- Joins a gearmotor's shaft to a moulded nylon wheel and fixes the wheel's distance from the motor.
- Datum: the motor's mounting face; distances run outward along the shaft.
- Shaft: 3.97 mm diameter, tip at 19 mm with a 0.7 mm chamfer. Two flats at right angles, 1.5 mm from the axis, run from 6.5 mm to the tip. A 6 mm ring on the shaft ends at 3.6 mm.
- Wheel: two rows of rollers, their moulded bases back to back between two covers. Its faces are at 12 and 37.1 mm. Each has a recess, 13.7 mm across and 1.5 deep. The bore is 12 mm round, but from 18.8 to 30.3 mm it is a 9 mm square with its corners cut by the 12 mm circle.
- A cap closes the outer side. Its 7 mm socket has its floor at 31.8 mm, and an M4 screw pulls it inward.
- Loads: 1.3 N m at stall; 41 N across the axis at 30.3 mm.
- The wheel must come off without disturbing the shaft joint.
- 3,000 a year.

The hub has to be true to the shaft and hold threads, so it is turned from 6061-T6 bar and its square is then milled. It is 26.8 mm long.

The bore is reamed to 4 H7 for 13.5 mm and ends, 3.8 mm wide, on a flat floor 14 mm from the hub's inner end. The shaft's tip stops there, which places the inner end 5 mm from the motor's face, clear of the ring. Two M3 set screws, 3.5 mm from that end, bear on the flats. They sit in the part of the collar that stays outside the wheel.

The 13.55 mm collar seats in the wheel's recess, and the 11.85 mm spigot centres the bore. An 8.9 mm square drives the wheel on four flats, so no key is needed.

A 6.9 mm seat, 1.5 mm long, centres and stops the cap. The M4 thread is 8 mm deep. Its drilled hole leaves 1.8 mm of metal before the shaft's bore.

The part in CadQuery (millimetres):

```python
"""Hub. A blind bore of 4 H7 for the motor's shaft, a DIN 79 square that drives both rows, and M4 at the outer end.

z = 0 is the hub's inner end, 5 mm out from the motor's mounting face; +z runs outward along the shaft.
"""

import math
import cadquery as cq

M3 = 3
WHEEL_W = 25.1
ROW_PITCH = 11.5  # leaves 0.6 between the two rows' rollers
SPOKES = 4
STAGGER = 180 / SPOKES
BASE_H = ROW_PITCH / 2
COVER_H = WHEEL_W / 2 - BASE_H
BORE_D, RECESS_D, RECESS_H = 12, 13.7, 1.5
COVER_BORE_L = COVER_H - RECESS_H
SQUARE = 9  # DIN 79 drive square through both bases, with the round bore at its corners
SQUARE_TURN = STAGGER / 2  # the second row is turned over about this line
FIT = 0.15  # clearance of spigots and rims in the moulded wheel
HUB_COLLAR_L, HUB_THREAD, HUB_DRILLED = 8.5, 8, 10
HUB_BORE_L, HUB_REAMED, HUB_BORE_DRILL = 14, 13.5, 3.8  # the shaft's tip stops on the bore's flat floor
SPIGOT_D, RIM_D = BORE_D - FIT, RECESS_D - FIT
SQUARE_PLAY, SQUARE_TIP_D, SQUARE_LEAD, END_GAP = 0.1, 8, 1, 0.3
SQUARE_FROM = HUB_COLLAR_L + COVER_BORE_L - END_GAP
SQUARE_TO = HUB_COLLAR_L + COVER_BORE_L + ROW_PITCH
SEAT_D, SEAT_L, SEAT_PLAY = 7, 1.5, 0.1  # the hub's end, which centres and stops the cap
HUB_L = SQUARE_TO + SEAT_L
EDGE = 0.3
M4 = 4
M4_CORE = 3.3
SET_SCREW_AT = 3.5
SET_SCREW_TURNS = (45, 135)
SHAFT_D = 4

seat = (SEAT_D - SEAT_PLAY) / 2
point = M4_CORE / 2 / math.tan(math.radians(59))
hub = (
    cq.Workplane("XZ")
    .polyline([
        (0, 0), (RIM_D / 2, 0), (RIM_D / 2, HUB_COLLAR_L), (SPIGOT_D / 2, HUB_COLLAR_L), (SPIGOT_D / 2, SQUARE_TO - SQUARE_LEAD),
        (SQUARE_TIP_D / 2, SQUARE_TO), (seat, SQUARE_TO), (seat, HUB_L), (M4 / 2, HUB_L), (M4 / 2, HUB_L - HUB_THREAD),
        (M4_CORE / 2, HUB_L - HUB_THREAD), (M4_CORE / 2, HUB_L - HUB_DRILLED), (0, HUB_L - HUB_DRILLED - point),
    ])
    .close()
    .revolve(360, (0, 0), (0, 1))
    .cut(cq.Workplane("XY").circle(HUB_BORE_DRILL / 2).extrude(HUB_BORE_L))
    .cut(cq.Workplane("XY").circle(SHAFT_D / 2).extrude(HUB_REAMED))
)
hub = hub.faces("<Z").edges().chamfer(EDGE)
hub = hub.faces(">Z").edges(cq.selectors.RadiusNthSelector(-1)).chamfer(EDGE)

around_square = (
    cq.Workplane("XY", origin=(0, 0, SQUARE_FROM))
    .circle(RIM_D / 2)
    .rect(SQUARE - SQUARE_PLAY, SQUARE - SQUARE_PLAY)
    .extrude(HUB_L - SQUARE_FROM)
)
hub = hub.cut(around_square)

set_screw = cq.Workplane("YZ", origin=(0, 0, SET_SCREW_AT)).circle(M3 / 2).extrude(RIM_D)
for turn in SET_SCREW_TURNS:
    hub = hub.cut(set_screw.rotate((0, 0, 0), (0, 0, 1), turn - SQUARE_TURN))

result = hub
```
